Each rail of a toy track is two moulded toothed lengths, 5 mm thick, butted end to end. We need the piece that ties them together on the rail's inner face.

Measure from the butt joint and the table. Both lengths have 3.1 mm holes for M3 at 4.5 mm from the joint and every 10 mm beyond, centred 3.7 mm above the table. The screws are M3 x 12, put in from outside, with nuts 2.4 mm thick on the inside. A cart passes over with its lowest point 7.3 mm above the table.

Hole positions vary a little from moulding to moulding, yet the ends must close up tight, or the teeth lose their pitch. The track lies on the table, which takes any push. The joint only has to stay straight when a child picks the track up by one end. Quantity: 40,000 a year, used in dry classrooms.

The joint must close fully and stay straight, so the holes are slots: 3.7 mm long and 3.1 mm high. An M3 screw can shift 0.35 mm either way along the rail, but has only 0.1 mm of play across it.

I use the holes at 4.5 and 24.5 mm on each side. With 20 mm between screws, that small play allows little kink. The strip is 57.5 mm long, which leaves 2.4 mm of wood beyond the end slots.

Its height is 6.4 mm. Centred on the holes, it runs from 0.5 to 6.9 mm above the table, clear of the table and 0.4 mm under the cart. That leaves 1.65 mm of wood above and below each slot.

It is laser-cut from 3 mm plywood: a flat outline that needs no tool. Rail, strip and nut add up to 10.4 mm, so 1.6 mm of screw stands out. The corners are rounded to 1.5 mm.

CAD program (CadQuery, mm):

```python
"""Splice strip. Lies flat: x from the butt joint, y up from the holes' line, which is 3.7 mm above the table."""

import cadquery as cq

HOLE_PITCH = 5
HOLE_FIRST = 4.5
SCREW_HOLE = 3.1
STRIP_LENGTH, STRIP_HEIGHT, STRIP_CORNER = 57.5, 6.4, 1.5
STRIP_SLOT = 3.7  # lets the racks be butted before the screws are tightened
SPLICE_X = [side * (HOLE_FIRST + k * HOLE_PITCH) for side in (-1, 1) for k in (0, 4)]
PLY = 3

strip = (
    cq.Workplane("XY")
    .box(STRIP_LENGTH, STRIP_HEIGHT, PLY, centered=(True, True, False))
    .edges("|Z")
    .fillet(STRIP_CORNER)
    .faces(">Z")
    .workplane(origin=(0, 0, PLY))
    .pushPoints([(x, 0) for x in SPLICE_X])
    .slot2D(STRIP_SLOT, SCREW_HOLE)
    .cutThruAll()
)

result = strip
```
